We need a holder that carries punches on the end of a press ram. Measure from its upper seat, the underside of a flat arm.

The arm is 7.5 mm thick with a 22 mm hole, and must be clamped between your part and the ram. A small set screw in the arm's edge presses on whatever passes through that hole. Above the arm, the ram's end has a 22 mm pilot 6.5 mm deep, then an M20 x 1.5 thread down to 30 mm deep.

Punches have 20 mm shanks, 40 mm long, and a shoulder that takes the load. Operators change them often, with a hand tool. Pressing load is 35 kN upward; on the way up the ram pulls with 1.5 kN, and tools weigh up to 15 kg. The table lies 372.5 mm below the seat, and 280 mm must stay free for tools. 300 a year, in an oily workshop.

Pressing load should go straight from the punch's shoulder through the holder's wall to the arm, and never through the thread.

So the socket is 42 deep for a 40 shank: the punch bears on the face, not on the floor. The body is 44 across, which leaves a 12 mm wall. At the two screw holes the section is 1,206 - 144 = 1,062 mm2, or 33 N/mm2 at 35 kN. C45 bears that without hardening. The holder is 51.5 high and leaves 321 over the table.

Above the shoulder a 21.85 neck, 13 long, passes the arm and enters the ram's pilot. Its 0.15 of play lets the M20 thread do the centring. The thread holds the clamp on the arm, the weight and the return pull.

Two M6 screws at right angles grip the shank against two sides of its bore. A 5 mm hole takes a hook spanner. Stud, neck, shoulder and outside are turned in one chucking, then the part is blackened.

The model, in CadQuery:

```python
"""Tool holder. Its stud goes through the arm into the ram.
z = 0 is the lower face, on which the punch bears; the seat under the arm lies at z = 51.5"""

import cadquery as cq

M6_D = 6  # major diameter
M20_D = 20
RELIEF = 3  # width of a thread's undercut or run-out
FINE_EDGE = 0.5
EDGE = 1
THREAD_EDGE = 1.2
BASE_T = 35
DAYLIGHT = 405
TOP_UNDER = BASE_T + DAYLIGHT
FINGER_GAP = 25  # stays open between the raised guide arm and the top plate, ISO 13854
ARM_T = 7.5
RAM_Z = TOP_UNDER - FINGER_GAP  # the ram's lower end
ARM_Z = RAM_Z - ARM_T
HOLDER_D, HOLDER_Z = 44, 356
HOLDER_H = ARM_Z - HOLDER_Z
NECK_D, NECK_L, HOLDER_STUD_L = 22, 13, 34  # from the holder's shoulder
NECK_PLAY = 0.15  # lets the thread centre the holder
SHANK_D, SHANK_L, SHANK_ROOM = 20, 40, 2  # ISO 10242 punch shank 20; it ends short of the floor, so that the punch bears on the holder's face
HOOK_D, HOOK_DEEP, HOOK_Z = 5, 6, 24  # for the hook spanner that tightens the holder
PUNCH_SCREW_Z = 12


def drill(plane, at, d, depth):
    """A hole along -y of the plane that ends in the point of a 118 degree drill."""
    return (
        cq.Workplane(plane, origin=at)
        .polyline([(0, 0), (d / 2, 0), (d / 2, -depth), (0, -depth - 0.3 * d)])
        .close()
        .revolve(360, (0, 0, 0), (0, 1, 0))
    )


holder_r = HOLDER_D / 2
shank_r = SHANK_D / 2
neck_r = (NECK_D - NECK_PLAY) / 2
stud_r = M20_D / 2
floor_z = SHANK_L + SHANK_ROOM
neck_z = HOLDER_H + NECK_L
stud_z = HOLDER_H + HOLDER_STUD_L

# half section in (radius, z), with the shank's bore and the thread's undercut
holder = (
    cq.Workplane("XZ")
    .moveTo(0, floor_z)
    .lineTo(shank_r, floor_z)
    .lineTo(shank_r, EDGE)
    .lineTo(shank_r + EDGE, 0)
    .lineTo(holder_r - EDGE, 0)
    .lineTo(holder_r, EDGE)
    .lineTo(holder_r, HOLDER_H - EDGE)
    .lineTo(holder_r - EDGE, HOLDER_H)
    .lineTo(neck_r, HOLDER_H)
    .lineTo(neck_r, neck_z - FINE_EDGE)
    .lineTo(neck_r - FINE_EDGE, neck_z)
    .lineTo(stud_r, neck_z)
    .threePointArc((stud_r - RELIEF / 2, neck_z + RELIEF / 2), (stud_r, neck_z + RELIEF))
    .lineTo(stud_r, stud_z - THREAD_EDGE)
    .lineTo(stud_r - THREAD_EDGE, stud_z)
    .lineTo(0, stud_z)
    .close()
    .revolve(360, (0, 0, 0), (0, 1, 0))
)

# punch screws, at the front and on the right
for plane in ("XZ", "YZ"):
    screw = cq.Workplane(plane, origin=(0, 0, PUNCH_SCREW_Z)).circle(M6_D / 2).extrude(HOLDER_D)
    holder = holder.cut(screw)

holder = holder.cut(drill("XY", (0, HOLDER_D / 2, HOOK_Z), HOOK_D, HOOK_DEEP))

result = holder
```
